We need 100,000 a year of the top cover of a small indoor quadcopter, which is the toy's face and also hangs the 14.6 g body on a cage axle. Taking the axle's centre as datum, with x along it and y toward the tail, the 1.8 mm axle turns in the cover and carries a sleeve 3.8 mm in diameter and 10.6 mm long, which needs 0.4 mm of end play and must lie in place while the axle is pressed in from both sides with the cover on its back; the circuit board's top face is 4 mm below the axle, and 1.2 mm thread-forming screws enter 3.4 mm through it at (0, -12.7) and (±5.8, 9.8). Propellers of 35.8 mm diameter turn at x and y = ±19.5 mm with their blades at least 4.6 mm above the axle, the electronics underneath need air, two 1.2 mm leads leave at the tail, and a crash loads the axle with 14 N.

A styled shell with bearings inside it suits injection moulding, and ABS gives a good visible skin and takes thread-forming screws. The shell is about 24 mm wide, 32 mm long and 9 mm high, with a hollow that follows the skin at a wall of 0.85 to 1.5 mm, thinnest low on the front cheeks, and more under the fins. The roof is highest ahead of the rear propeller discs and falls toward the tail.

Two blocks carry the axle in 2.0 mm bores, each about 5 mm long, so 7 N a side presses with under 1 MPa on average. The bending axle presses harder at the bores' edges, which drop tests must check. The blocks' inner faces stand 11.0 mm apart at the roof, which gives the 10.6 mm sleeve its end play. Webs join the blocks to the roof, with 1 degree of draft on their front and rear faces. The inner faces, about 4 mm high, would scuff on the core without draft, so they have 0.5 degree. The gap widens downward, to 11.07 mm at the blocks' feet, so that the sleeve keeps its 0.4 mm of end play.

Two saddles of 4.15 mm bore hold the sleeve during assembly and clear it once the axle lifts it. The screw posts have 0.95 mm pilot holes. A square end on the nose hole would come within about 0.4 mm of the visible skin and might show there. The tips of the core pins therefore have a 0.3 mm chamfer, which leaves about 0.6 mm at the nose and still clears the screw. Three 0.7 mm slots in the roof let air out, and the open tail passes the leads.

The model, in build123d:

```python
"""Canopy."""

import functools
import math
from build123d import *

AXLE_D = 1.8
LEAD_IN = 0.3
DRAFT = 1
BEARING_D, BEARING_OUTER_D, BEARING_X = AXLE_D + 0.2, 3.9, 5.5  # plain bores in the canopy
BLOCK_DRAFT, BLOCK_TOP = 0.5, 2.2  # the blocks' inner faces stand at BEARING_X at this height, where they meet the roof, and part downward
SLEEVE_D = 3.6
END_PLAY = 0.4
SLEEVE_L = 2 * BEARING_X - END_PLAY
SADDLE_X, SADDLE_Z, SADDLE_T, SADDLE_W, SADDLE_D = 3.5, 0.8, 1.0, 6.6, SLEEVE_D + 0.55  # the sleeve lies in two saddles until the axle lifts it clear
BOARD_TOP = -4.0
SCREWS = [(0, -12.7), (-5.8, 9.8), (5.8, 9.8)]
SCREW_CLEAR_D, SCREW_PILOT_D, SCREW_PILOT_LS = 1.4, 0.95, (3.9, 5.8, 5.8)  # each post is cored up to the roof
PILOT_TIP = 0.3  # chamfer at the tip of each core pin, which keeps the nose hole off the visible skin
CHEEK_INNER = 2.5
CHEEK = [  # swing from the nose, y of the pivot, crown height, knee radius, crest and crease (radius, z), slope of the shoulder, rim radius
    (8, -2, 4.2, 13.3, (13.6, -6.6), (13.65, -7.3), 80, 13.85), (15, -2, 4.15, 12.8, (13.35, -4.7), (13.45, -5.4), 78, 13.7),
    (22, -2, 4.1, 12.0, (12.9, -2.65), (13.0, -3.35), 74, 13.45), (30, -2, 4.0, 10.8, (12.1, -0.7), (12.3, -1.4), 64, 13.15),
    (37, -2, 3.9, 10.0, (11.45, 0.5), (11.75, -0.25), 56, 13.0), (45, -2, 3.8, 9.3, (10.75, 1.45), (11.1, 0.7), 48, 12.8),
    (60, -2, 3.6, 8.4, (9.65, 2.5), (10.1, 1.8), 38, 12.4), (75, -2, 3.4, 7.8, (8.85, 3.0), (9.4, 2.3), 30, 12.1),
    (90, -2, 3.35, 7.5, (8.5, 3.2), (9.1, 2.5), 26, 11.95), (90, 0.5, 3.35, 7.4, (8.4, 3.3), (9.05, 2.6), 24, 11.95),
    (90, 3, 3.45, 7.4, (8.4, 3.4), (9.05, 2.65), 24, 11.95), (90, 5.5, 3.5, 7.4, (8.4, 3.45), (9.05, 2.7), 24, 11.95),
    (90, 8, 3.55, 7.4, (8.4, 3.5), (9.05, 2.7), 24, 11.95), (90, 10.5, 3.55, 7.4, (8.35, 3.5), (9.05, 2.7), 24, 11.95),
    (90, 13, 3.55, 7.4, (8.35, 3.5), (9.05, 2.65), 26, 11.9), (90, 15.5, 3.5, 7.4, (8.3, 3.45), (9.0, 2.5), 28, 11.8),
    (90, 18, 3.4, 7.4, (8.25, 3.35), (8.9, 2.3), 30, 11.6)]
STRIPE_HALF, STRIPE_END, FIN_X, FIN_START = 3.0, -8.8, 7.4, 0
COCKPIT_EDGE = [(3.7, -6.9), (6.2, -4.0)]  # between the stripe and the fin
CHEEK_LIP = 0.4
STRIPE = [(-14.85, -5), (-14.3, -1.4), (-13.1, 0.7), (-11.5, 1.85), (-9.6, 2.5), (-7.5, 2.9), (-4.5, 3.0)]  # y, z on the middle line
STRIPE_W, STRIPE_CROWN = 8.4, 0.55
ARCH_X = (5, 8.3)
CABIN = [(-8.6, 1.9, 0.3, -2.0), (-6.2, 3.65, 2.45, 0.3), (-3, 4.2, 3.35, 1.5), (0, 4.35, 3.55, 1.75),
         (3, 4.5, 3.75, 1.95), (7, 4.45, 3.75, 2.2), (11, 4.1, 3.35, 2.25), (14, 3.5, 2.85, 1.85), (17.5, 2.6, 1.9, 1.2)]  # y, height in the middle and at ARCH_X
ROOF = [(-1.5, 4.6, 3.85, 2.1), (2, 4.9, 4.25, 2.3), (6, 4.95, 4.4, 2.55), (10, 4.75, 4.25, 2.7), (14, 4.4, 3.95, 2.8), (17.5, 4.05, 3.6, 2.75)]
BROW = [(0, 0.1), (2.8, 0.7), (5.0, 2.3), (7.9, 1.5)]  # middle, arc, corner, foot
ROOF_PANEL = [(0, 1.5), (2.6, 2.1), (4.3, 3.5), (4.4, 20)]
ROOF_BEVEL, ROOF_LEVEL = 0.5, 4  # the frame's walls lean by this much a millimetre; its plans hold at this height
SIDE_LIGHT = [(5.7, 4.2), (7.7, 2.6), (7.7, 10.8), (5.8, 10.0)]
TAIL_PLAN = [(0, 14.7), (2, 14.5), (3.7, 13.9), (4.9, 16.0), (7.4, 14.7), (8.0, 16.9), (8.4, 16.9), (9.1, 14.9), (12.5, 12.0)]
TAIL_SIDE = [(12.7, BOARD_TOP), (13.7, 0), (15.0, 1.9), (17.0, 2.7)]
VENTS, VENT_Y, VENT_PITCH, VENT_L, VENT_W, VENT_BOW = 3, 9.6, 1.65, 6.0, 0.7, 0.35
PANELS = [[(-2.3, -1.6), (2.5, -1.7), (11.6, -1.0), (12.2, 1.1), (-0.9, 1.1)],  # y, z of the sunk flank panel above its rib
          [(-2.5, -3.3), (11.0, -3.3), (11.4, -1.6), (2.5, -2.3), (-2.4, -2.2)]]  # and below it
PANEL_X, PANEL_LEAN = 10.65, 14  # its floor at the axle's height
PORTS, PORT_Z = [(5.3, 1.3, 1.8), (8.9, 1.9, 1.8)], -0.2  # y, width and height
ROOM = [  # a wall of about 1 under the skin: y, half width at the foot, shoulder (x, z), height
    (-13.2, 4.7, 3.6, -2.4, -1.4), (-12.4, 6.6, 4.5, -0.9, -0.15), (-11.3, 8.1, 5.7, 0.05, 0.7), (-9.8, 9.3, 7.0, 0.6, 1.15),
    (-8, 10.2, 8.4, 0.85, 1.65), (-6, 10.65, 9.3, 1.1, 2.2), (-3.5, 10.8, 9.55, 1.3, 2.95), (-1, 10.7, 9.5, 1.35, 3.3), (2, 10.7, 9.45, 1.55, 3.5),
    (5, 10.7, 9.45, 1.65, 3.55), (8, 10.7, 9.45, 1.65, 3.35), (11, 10.7, 9.45, 1.6, 2.95), (14, 10.7, 9.45, 1.5, 2.35), (17.5, 10.6, 9.3, 1.2, 1.5)]
POST_D = 2.8
ON_BASE = (Align.CENTER, Align.CENTER, Align.MIN)


def mirrored(half):
    """A whole outline from its +x half."""
    return [(-x, y) for x, y in reversed(half) if x] + list(half)


def cone_radius(d, length):
    """The radius at the far end of a drafted post."""
    return d / 2 + length * math.tan(math.radians(DRAFT))


UNDER = BOARD_TOP - 1  # the canopy's bodies start here and are trimmed at the board
ABOVE = 7


def cheek_section(swing, pivot, crown, knee, crest, crease, slope, rim):
    """An upright section: over the cheek to its crest, down a step to the crease, and round the shoulder to the rim."""
    def at(r, z):
        return Vector(r * math.sin(math.radians(swing)), pivot - r * math.cos(math.radians(swing)), z)
    (r, z), reach, foot = crease, 0.72 * (rim - crease[0]), min(UNDER, crease[1] - 3)
    top = [at(CHEEK_INNER, crown), at(knee, crown), at(*crest)]
    shoulder = [at(r, z), at(r + reach, z - reach * math.tan(math.radians(slope))), at(rim - 0.05, foot + 0.55 * (z - foot)), at(rim + 0.05, foot)]
    return Wire([Edge.make_bezier(*top), Edge.make_line(top[-1], shoulder[0]), Edge.make_bezier(*shoulder),
                 Edge.make_line(shoulder[-1], at(CHEEK_INNER, foot)), Edge.make_line(at(CHEEK_INNER, foot), top[0])])


def cockpit_plan(z):
    """The opening between the cheeks at height z: the nose stripe, the windscreen and the roof."""
    grow = (z - BOARD_TOP) * math.tan(math.radians(1.5))
    start, end = Vector(STRIPE_HALF + grow, STRIPE_END, z), Vector(FIN_X + grow, FIN_START, z)
    bend = Edge.make_spline([start, *[Vector(x + grow, y, z) for x, y in COCKPIT_EDGE], end], [Vector(0, 1, 0)] * 2)
    back = Wire.make_polygon([end, (end.X, 20, z), (-1, 20, z), (-1, -20, z), (start.X, -20, z), start], close=False)
    return Wire([bend, *back.edges()])


def arch(y, *heights):
    """A section across the cabin or the roof."""
    points = [Vector(x, y, z) for x, z in mirrored(list(zip((0, *ARCH_X), heights)))]
    sides = Wire.make_polygon([points[-1], (ARCH_X[-1], y, UNDER), (-ARCH_X[-1], y, UNDER), points[0]], close=False)
    return Wire([Edge.make_spline(points, parameters=[p.X for p in points]), *sides.edges()])


def stripe_section(x):
    drop = STRIPE_CROWN * (2 * x / STRIPE_W) ** 2
    points = [Vector(x, y + drop, z - drop * (z > UNDER)) for y, z in STRIPE]
    back = Wire.make_polygon([points[-1], (x, points[-1].Y, UNDER), points[0]], close=False)
    return Wire([Edge.make_spline(points), *back.edges()])


def bowed_prism(outline, spread):
    """A prism on a plan that is the same on both sides and starts with a bow across the middle. With spread 1 it opens upward, with -1 it closes."""
    def plan(z):
        lean = spread * ROOF_BEVEL * (z - ROOF_LEVEL)
        half = [(x + lean * min(x / outline[2][0], 1) * (spread > 0), y - lean) for x, y in outline]
        points = [Vector(x, y, z) for x, y in mirrored(half)]
        bow = slice(len(half) - 3, len(half) + 2)
        rest = Wire.make_polygon(points[bow.stop - 1:] + points[:bow.start + 1], close=False)
        return Wire([Edge.make_spline(points[bow]), *rest.edges()])
    return Solid.make_loft([plan(0.5), plan(ABOVE)], ruled=True)


@functools.cache
def canopy_skin():
    """The filled outer shape: two cheeks that run out into fins, the stripe, the cabin and the roof frame."""
    with BuildPart() as cheek:
        add(Solid.make_loft([cheek_section(*row) for row in CHEEK]))
        add(Solid.make_loft([cockpit_plan(-2 * ABOVE), cockpit_plan(ABOVE)], ruled=True), mode=Mode.SUBTRACT)
        split(bisect_by=Plane.XY.offset(BOARD_TOP - 0.2))
        fillet([e for e in cheek.edges() if (e @ 0.5).Z > BOARD_TOP and (e @ 0.5).X < FIN_X + CHEEK_LIP and abs((e @ 0).Y - (e @ 1).Y) > 1], CHEEK_LIP)
    with BuildPart() as roof:
        add(Solid.make_loft([arch(*row) for row in ROOF]))
        add(bowed_prism([*BROW, (BROW[-1][0], ROOF[-1][0] + 4)], -1), mode=Mode.INTERSECT)
        add(bowed_prism(ROOF_PANEL, 1), mode=Mode.SUBTRACT)
        with BuildSketch(Plane.XY.offset(UNDER)):
            Polygon(*SIDE_LIGHT, align=None)
            mirror(about=Plane.YZ)
        extrude(amount=ABOVE - UNDER, mode=Mode.SUBTRACT)
    with BuildPart() as skin:
        add(Solid.make_loft([arch(*row) for row in CABIN]))
        add(Solid.make_loft([stripe_section(x) for x in (-STRIPE_W / 2, 0, STRIPE_W / 2)]))
        add(roof.part)
        add(cheek.part)
        add(cheek.part.mirror(Plane.YZ))
    return skin.part


def room_section(y, half, x, z, high):
    """A section of the hollow: up the flank, round the shoulder, under the fin and over the cabin."""
    flank = [(half, UNDER), (x + 0.15 * (half - x), UNDER + 0.85 * (z - UNDER)), (x, z), (0.8 * x, z)]
    vault = [flank[-1], (0.65 * x, z), (0.45 * x, high), (0, high)]
    curves = [Edge.make_bezier(*[Vector(side * u, y, v) for u, v in points[::side]]) for points, side in ((flank, 1), (vault, 1), (vault, -1), (flank, -1))]
    return Wire([*curves, Edge.make_line((-half, y, UNDER), (half, y, UNDER))])


@functools.cache
def canopy_room():
    """The hollow, less the screw posts, the sleeve's saddles and the two bearing blocks."""
    with BuildPart() as room:
        add(Solid.make_loft([room_section(*row) for row in ROOM]))
        for place, depth in zip(SCREWS, SCREW_PILOT_LS):
            with Locations((*place, BOARD_TOP)):
                Cone(POST_D / 2, cone_radius(POST_D, ABOVE - BOARD_TOP), ABOVE - BOARD_TOP, align=ON_BASE, mode=Mode.SUBTRACT)
                Cylinder(SCREW_PILOT_D / 2, depth - PILOT_TIP, align=ON_BASE)
                with Locations((0, 0, depth - PILOT_TIP)):
                    Cone(SCREW_PILOT_D / 2, SCREW_PILOT_D / 2 - PILOT_TIP, PILOT_TIP, align=ON_BASE)
                Cone(SCREW_CLEAR_D / 2, SCREW_PILOT_D / 2, LEAD_IN, align=ON_BASE)
        with BuildPart(mode=Mode.SUBTRACT):
            with BuildSketch(Plane.XY.offset(SADDLE_Z)):
                with GridLocations(2 * SADDLE_X, 0, 2, 1):
                    Rectangle(SADDLE_T, SADDLE_W)
            extrude(amount=ABOVE, taper=-DRAFT)
            Cylinder(SADDLE_D / 2, SLEEVE_L, rotation=(0, 90, 0), mode=Mode.SUBTRACT)
        for side in (1, -1):
            with BuildPart(mode=Mode.SUBTRACT):
                with BuildSketch(Plane.YZ.offset(side * (BEARING_X - 1))):
                    Circle(BEARING_OUTER_D / 2)
                    Trapezoid(2 * cone_radius(BEARING_OUTER_D, ABOVE), ABOVE, 90 + DRAFT, align=(Align.CENTER, Align.MIN))  # as wide as the boss, and drafted from there to the roof
                extrude(amount=side * (PANEL_X + 2 - BEARING_X))
                split(bisect_by=Plane((side * BEARING_X, 0, BLOCK_TOP), z_dir=(side, 0, math.tan(math.radians(BLOCK_DRAFT)))))  # the drafted inner face
    return room.part


@functools.cache
def canopy_tail():
    """What is cut away behind the tail: it leans back under the fins and is notched between the spoilers."""
    far = 40
    with BuildPart() as tail:
        with BuildSketch(Plane.YZ):
            Polygon((TAIL_SIDE[0][0], -far), (far, -far), (far, far), (TAIL_SIDE[-1][0], far), *reversed(TAIL_SIDE), align=None)
        extrude(amount=far, both=True)
        with BuildSketch():
            Polygon(*mirrored([*TAIL_PLAN, (TAIL_PLAN[-1][0], far)]), align=None)
        extrude(amount=far, both=True)
    return tail.part


@functools.cache
def flank_cuts():
    """The sunk panel of the +x flank, its ports and the axle's bore."""
    with BuildPart() as cuts:
        with BuildSketch(Plane.YZ) as panel:
            for outline in PANELS:
                Polygon(*outline, align=None)
            fillet(panel.vertices(), 0.45)
        extrude(amount=40)
        split(bisect_by=Plane((PANEL_X, 0, 0), z_dir=(1, 0, math.tan(math.radians(PANEL_LEAN)))))
        with BuildSketch(Plane.YZ.offset(BEARING_X - 1)):
            Circle(BEARING_D / 2)
        extrude(amount=PANEL_X)
        with Locations(Plane.YZ.offset(PANEL_X - 2 * LEAD_IN)):
            Cone(BEARING_D / 2, BEARING_D / 2 + LEAD_IN, 4 * LEAD_IN, align=ON_BASE)
        with BuildSketch(Plane.YZ.offset(FIN_X + 0.1)):
            for y, width, height in PORTS:
                with Locations((y, PORT_Z)):
                    RectangleRounded(width, height, 0.55)
        extrude(amount=PANEL_X)
    return cuts.part


@functools.cache
def roof_vents():
    with BuildPart() as vents:
        with BuildSketch():
            for y in (VENT_Y + k * VENT_PITCH for k in range(VENTS)):
                SlotArc(Edge.make_three_point_arc((-VENT_L / 2, y), (0, y + VENT_BOW), (VENT_L / 2, y)), VENT_W)
        extrude(amount=ABOVE)
    return vents.part


skin, room, tail, vents = canopy_skin(), canopy_room(), canopy_tail(), roof_vents()
with BuildPart() as canopy:
    add(skin)
    split(bisect_by=Plane.XY.offset(BOARD_TOP))
    add(tail, mode=Mode.SUBTRACT)
    add(flank_cuts(), mode=Mode.SUBTRACT)
    add(flank_cuts().mirror(Plane.YZ), mode=Mode.SUBTRACT)
    add(room, mode=Mode.SUBTRACT)
    add(vents, mode=Mode.SUBTRACT)

result = canopy.part
```
